A robot's lower arm is carried by its drive on one side and needs a second bearing on the other; this part is that journal. Distances are from the face of a round boss on the arm, 210 mm across, which may be bored to suit. A full-complement roller bearing, 150 mm bore and 36 mm wide, sits in the neighbouring crank from 23 to 59 mm. A lip seal of 170 mm bore lies between 9 and 21 mm. The crank's reducer closes the room at 73 mm. The rollers put up to 60 kN across the journal while arm and crank rock against each other. The room is greased. 40 are built a year.

The journal is short and wide, so stiffness comes easily and the joint to the arm decides the shape. I turn it from C45 and grind the bearing seat and the seal's track.

The 170 mm step that the seal runs on goes on into the arm, 8 mm deep in a matching recess. That pilot takes the 60 kN in shear. The load's lever to the boss face is 41 mm, which makes 2.5 kN m. Eight M12 screws on an 84 mm circle see at most about 15 kN each from it, well under their preload.

The screws go through a floor 20 mm thick. Above it the part is bored out to 110 mm, which gives room for the heads and saves weight. The remaining ring, 150 over 110 mm, bends with only about 5 MPa at the step.

A 56 mm hole opens the floor. The seal's step has a 3 mm lead-in, so the lip slides on unhurt. The journal ends with the bearing, 14 mm short of the reducer.

The part in CadQuery (millimetres):

```python
"""Trunnion. z = 0 is its free end, toward the reducer, and +z leads into the arm: the boss face lies at z = 59.
TRUNNION_FACE and CRANK_WEB are measured from the robot's middle plane, 65 mm behind the boss face."""

import math
import cadquery as cq

CLEAR = {12: 13.5}
RUN = 0.06
SHAFT_FIT = 0.013
BEARINGS = {"2930": (150, 210, 36)}
TRUNNION_FACE = 65
TRUNNION_PILOT = 8
TRUNNION_FLOOR = 20
TRUNNION_SEAL = (170, 200, 12)
CRANK_WEB = 88
TRUNNION_D, _, TRUNNION_WIDTH = BEARINGS["2930"]
TRUNNION_END = CRANK_WEB + TRUNNION_WIDTH
TRUNNION_LENGTH = TRUNNION_END - TRUNNION_FACE + TRUNNION_PILOT

edge = 1
bore_edge = 0.5
lead = 3
seat_r = (TRUNNION_D + SHAFT_FIT) / 2
seal_r = (TRUNNION_SEAL[0] - RUN / 2) / 2
hollow_r = 110 / 2
bore_r = 56 / 2
hollow_end = TRUNNION_LENGTH - TRUNNION_FLOOR

# The (radius, z) half section
outside = [
    (seat_r - edge, 0),
    (seat_r, edge),
    (seat_r, TRUNNION_WIDTH),
    (seal_r - lead * math.tan(math.radians(30)), TRUNNION_WIDTH),
    (seal_r, TRUNNION_WIDTH + lead),
    (seal_r, TRUNNION_LENGTH - edge),
    (seal_r - edge, TRUNNION_LENGTH),
]
inside = [
    (bore_r + bore_edge, TRUNNION_LENGTH),
    (bore_r, TRUNNION_LENGTH - bore_edge),
    (bore_r, hollow_end + bore_edge),
    (bore_r + bore_edge, hollow_end),
    (hollow_r, hollow_end),
    (hollow_r, bore_edge),
    (hollow_r + bore_edge, 0),
]

result = (
    cq.Workplane("XZ")
    .polyline(outside + inside)
    .close()
    .revolve(360, (0, 0, 0), (0, 1, 0))
    .faces(">Z")
    .workplane(origin=(0, 0, TRUNNION_LENGTH))
    .polarArray(84 / 2, 22.5, 360, 8)
    .hole(CLEAR[12])
)
```
